This is the rear half of a hand clamp that draws two 94 mm vacuum rims together; 30 are needed a year. From the rims' axis and the joint's mid-plane, their edges span 9.9 mm and their backs slope at 15° to an 82 mm neck; an upright 8 mm pivot pin stands 68 mm to the right between faces 30 mm apart, the front half taking its lower half; and an M6 swing bolt lies 72 mm to the left, its knob bearing 13 mm behind the parting plane. The part swings 13° open, until it meets a 10 mm thick stop 13 to 21 mm beyond the pivot, and must then let the lower rim pass; in that position it holds a spring's 4 mm pin 38 mm beyond the pivot and 20 mm behind the centre line, pulled with 14 to 29 N, and an M5 x 0.5 sensor with one lock nut, screwed through the part 26 mm beyond the pivot, that looks at the front half.

The jaw works like half a clothes peg: a grooved arc, a pivot and a tail. It is milled from 304 plate and tumbled, with groove and pivot hole cut in one set-up so that they agree. Hollow corners are rounded for the cutter.

- **Groove:** 15° flanks turn the knob's pull into a force that closes the rims. A 1 mm chamfer on the lips helps them find the rims.
- **Relieved ends:** opened by 13°, a plain 85 mm bore would end 43.9 mm from the axis, inside the rim's 47 mm radius. Cut back, the jaw stays 3.9 mm clear.
- **Knuckle:** it fills the pin's upper half up to 14.7 mm. The 0.3 mm left lets the jaw settle on the rims.
- **Bolt slot:** 6.2 mm wide and open at its end, so the bolt swings out once the knob is slack.
- **Tail:** set at 13° to the jaw, so it lies flat on the stop when open. Its thicker end holds the spring's pin. The sensor's hole is drawn at its thread's outer diameter, 5 mm: drill it 4.5 mm and tap it M5 x 0.5 right through.

The part in FreeCAD (millimetres):

```python
"""Rear jaw."""

import math
import FreeCAD as App
import Part
from FreeCAD import Vector

BACK, UP, DOWN = Vector(0, 1, 0), Vector(0, 0, 1), Vector(0, 0, -1)
SIDES = (-1, 1)
NECK_D = 82
RIM_D = 94
RIM_T = 3
RIM_SLOPE = math.tan(math.radians(15))
RING_WEB = 3.9
JAW_R, JAW_H, JAW_PIVOT, JAW_OPEN, SWING_AT, LUG_Y = 54, 20, 68, 13, (-72, -7), 13
JAW_BORE, JAW_ROOT, JAW_PIN, JAW_SLOT, SWING_SEAT, KNUCKLE_PLAY = NECK_D + 3, RIM_D + 3, 8, (SWING_AT[0] + 8, 6.2), 3.98, 0.05
JAW_FLOAT = 0.3
JAW_LEAD_IN = 1
JAW_RELIEF_D, JAW_RELIEF_X = 64, 18  # frees the last 27 degrees of each flank, which would wedge
JAW_TAIL = (34, 42, 13, 24)
JAW_ANCHOR = (38, 20)
JAW_SENSOR_X = 26
JAW_SENSOR_L = 25
POST_T = 10
POST_STEP = 15
KNUCKLE_D = 18
KNUCKLE_H = POST_STEP - JAW_FLOAT


def polar(r, angle, z=0):
    return Vector(r * math.cos(math.radians(angle)), r * math.sin(math.radians(angle)), z)


def rod(d, start, way, length):
    return Part.makeCylinder(d / 2, length, start, way)


def prism(points):
    """A plate of the jaw's height through corners (x, y)."""
    corners = [Vector(x, y, -JAW_H / 2) for x, y in points]
    return Part.Face(Part.makePolygon(corners + corners[:1])).extrude(UP * JAW_H)


def upright_edges(shape):
    return [e for e in shape.Edges if e.BoundBox.ZLength > JAW_H - 0.01]


def with_cutter_radius(shape, radius):
    """The plate with its hollow corners rounded."""
    def hollow(edge):
        return sum(shape.isInside(edge.CenterOfMass + polar(0.3, angle), 1e-6, False) for angle in range(5, 360, 10)) > 19

    return shape.makeFillet(radius, [e for e in upright_edges(shape) if hollow(e)])


def groove_flank(rim, bore, root, lead_in):
    """Radius and half width, from mouth to root, of the groove that draws two rims together."""
    flank = [(d / 2, RING_WEB / 2 + RIM_T + 0.02 + (rim - d) / 2 * RIM_SLOPE) for d in (bore + 2 * lead_in, root)]
    return [(bore / 2, flank[0][1] + lead_in)] + flank


def clamp_groove(*sizes):
    flank = groove_flank(*sizes)
    points = [Vector(r, 0, z) for r, z in flank + [(r, -z) for r, z in flank[::-1]]]
    return Part.Face(Part.makePolygon(points + points[:1])).revolve(Vector(0, 0, 0), UP, 360)


def on_tail(x, y, z=0):
    """A point of a shut jaw, from its place beside the pivot when the jaw stands open."""
    return App.Rotation(UP, JAW_OPEN).multVec(Vector(x, y, z)) + Vector(JAW_PIVOT, 0, 0)


JAW_SENSOR_FACE = 0.5 - POST_T / 2  # 0.5 before the open front jaw's tail
JAW_SENSOR_AT = on_tail(JAW_SENSOR_X, JAW_SENSOR_FACE)
JAW_SENSOR_WAY = App.Rotation(UP, JAW_OPEN).multVec(BACK)


def jaw():
    """Half of the closure clamp. Its tail reaches past the pivot, as a clothes peg's does."""
    bottom = -JAW_H / 2
    heel, tip, back, toe = JAW_TAIL
    tail = [(0, POST_T / 2), (tip, POST_T / 2), (tip, toe), (heel, toe), (heel, back), (0, back)]
    tail = [(p.x, p.y) for p in (on_tail(x, y) for x, y in tail)]

    # Half disc, lug, tail and knuckle
    half = math.sqrt(JAW_R ** 2 - 1)
    left, right = Vector(-half, 1, bottom), Vector(half, 1, bottom)
    arc = Part.Arc(right, Vector(0, JAW_R, bottom), left).toShape()
    disc = Part.Face(Part.Wire([arc, Part.makeLine(left, right)])).extrude(UP * JAW_H)
    lug = prism([(SWING_AT[0] - 10, 1), (-45, 1), (-45, 26), (JAW_SLOT[0] + 1, LUG_Y), (SWING_AT[0] - 10, LUG_Y)])
    arm = prism([(50, 1), (JAW_PIVOT, 1)] + tail + [(48, 20)])
    pivot = Vector(JAW_PIVOT, 0, bottom)
    knuckle = rod(KNUCKLE_D, pivot, UP, JAW_H).rotated(pivot, UP, 90)
    body = disc.multiFuse([lug, arm, knuckle]).removeSplitter()

    toes = [on_tail(tip, toe), on_tail(heel, toe)]
    body = body.makeFillet(3, [e for e in upright_edges(body)
                               if min(math.hypot(e.CenterOfMass.x - p.x, e.CenterOfMass.y - p.y) for p in toes) < 0.01])
    body = with_cutter_radius(body, 3.5)

    body = body.cut(rod(KNUCKLE_D + 2, Vector(JAW_PIVOT, 0, KNUCKLE_PLAY), DOWN, JAW_H))  # room for the other jaw's knuckle
    body = body.fuse(rod(KNUCKLE_D - 2, Vector(JAW_PIVOT, 0, JAW_H / 2), UP, KNUCKLE_H - JAW_H / 2)).removeSplitter()
    body = body.cut(rod(JAW_BORE, Vector(0, 0, bottom), UP, JAW_H))
    body = body.cut(clamp_groove(RIM_D, JAW_BORE, JAW_ROOT, JAW_LEAD_IN))
    for s in SIDES:
        body = body.cut(rod(JAW_RELIEF_D, Vector(s * JAW_RELIEF_X, 0, bottom), UP, JAW_H))
    body = body.cut(rod(JAW_PIN, Vector(JAW_PIVOT, 0, -KNUCKLE_H), UP, 2 * KNUCKLE_H))
    body = body.cut(rod(SWING_SEAT, on_tail(*JAW_ANCHOR, bottom), UP, JAW_H))
    slot = Part.makeBox(JAW_SLOT[0] - SWING_AT[0] + 10, LUG_Y, JAW_SLOT[1], Vector(SWING_AT[0] - 10, 0, -JAW_SLOT[1] / 2))
    return body.cut(slot)


piece = jaw().cut(rod(5, JAW_SENSOR_AT, JAW_SENSOR_WAY, JAW_SENSOR_L))

result = piece.removeSplitter()
Part.show(result)
```
